Seen from the side, a flying butterfly robot needs a body. This flat piece gives it one, and carries a string of small lights. It hangs in the middle plane on the left faces of the frame's tubes.

Datum: y back from the servo flanges, z up from the flap axes, in mm.

- Spine, 5 mm square: its centre line passes (−8, −6) and falls 15° to the tail.
- Keel rod, 3 mm square: its centre line passes (−139, −116.3), rises 4° and ends at y = 459.5.
- A springy 1.2 mm rod stiffens the back. It is held at y = 4 to 14, z = 0.5, and again at y = 244.5, z about 14.
- The board housing ends at y = 38.
- A crosspiece cuts through the plane: sleeves from y = 232 to 255, up to z = −66, and a strut from y = 242 to 247, up to z = −52.
- Side gusts press on it with about 0.2 N. Every gram counts.
- 10 a year.

With only 0.2 N of air on it, the piece needs area and hardly any strength. I use ripstop polyester 0.08 mm thick, cut by laser, which seals the edge against fraying. Glue holds it to the two tubes and the back rod, and these keep it stretched.

It starts at y = 41, 3 mm behind the housing, and ends in a point at y = 456, just short of the keel rod's end. The lower edge follows the underside of the keel rod, so the rod's face takes glue over its full height. The back is one smooth curve that rises to about z = 20 and then drops to the tail; the thin rod can spring along it.

A stepped notch, open at the bottom, clears the crosspiece. It is 26 mm wide round the sleeves and 8.5 mm wide round the strut, up to z = −50. Because it is open below, the cloth drops over the finished frame.

CAD program (build123d, mm):

```python
"""Body profile, laid flat: the solid's x is the datum's y, its y is the datum's z, and its underside lies on the tubes' left faces."""

from build123d import *

CLOTH = 0.08
SPINE = 5
KEEL = 3
KEEL_SLOPE = 4
KEEL_START = ((SPINE - KEEL) / 2, -139, -116.3)  # its side is flush with the spine's, for the body profile
PROFILE_FRONT, PROFILE_TAIL = 41, 456
PROFILE_BACK = [(PROFILE_FRONT, 3), (150, 8), (222, 12), (262, 19), (330, 19), (375, 10), (405, -5), (432, -39)]
PROFILE_NOTCH = [(231, -62), (240, -62), (240, -50), (248.5, -50), (248.5, -62), (257, -68)]
KEEL_LINE = Plane(KEEL_START, x_dir=(1, 0, 0), z_dir=Vector(0, 1, 0).rotate(Axis.X, KEEL_SLOPE))


def at_station(line, y):
    """The cross-section of the spine or the keel rod where it passes y."""
    return line.offset((y - line.origin.Y) / line.z_dir.Y)


def belly(y):
    """The point of the keel rod's lower edge at y."""
    return y, at_station(KEEL_LINE, y).origin.Z - KEEL / 2


with BuildPart() as profile:
    with BuildSketch():
        with BuildLine():
            Spline(*PROFILE_BACK, belly(PROFILE_TAIL))
            Polyline(belly(PROFILE_TAIL), belly(PROFILE_NOTCH[-1][0]), *PROFILE_NOTCH[::-1], belly(PROFILE_NOTCH[0][0]), belly(PROFILE_FRONT), PROFILE_BACK[0])
        make_face()
    extrude(amount=CLOTH, dir=(0, 0, 1))

result = profile.part
```
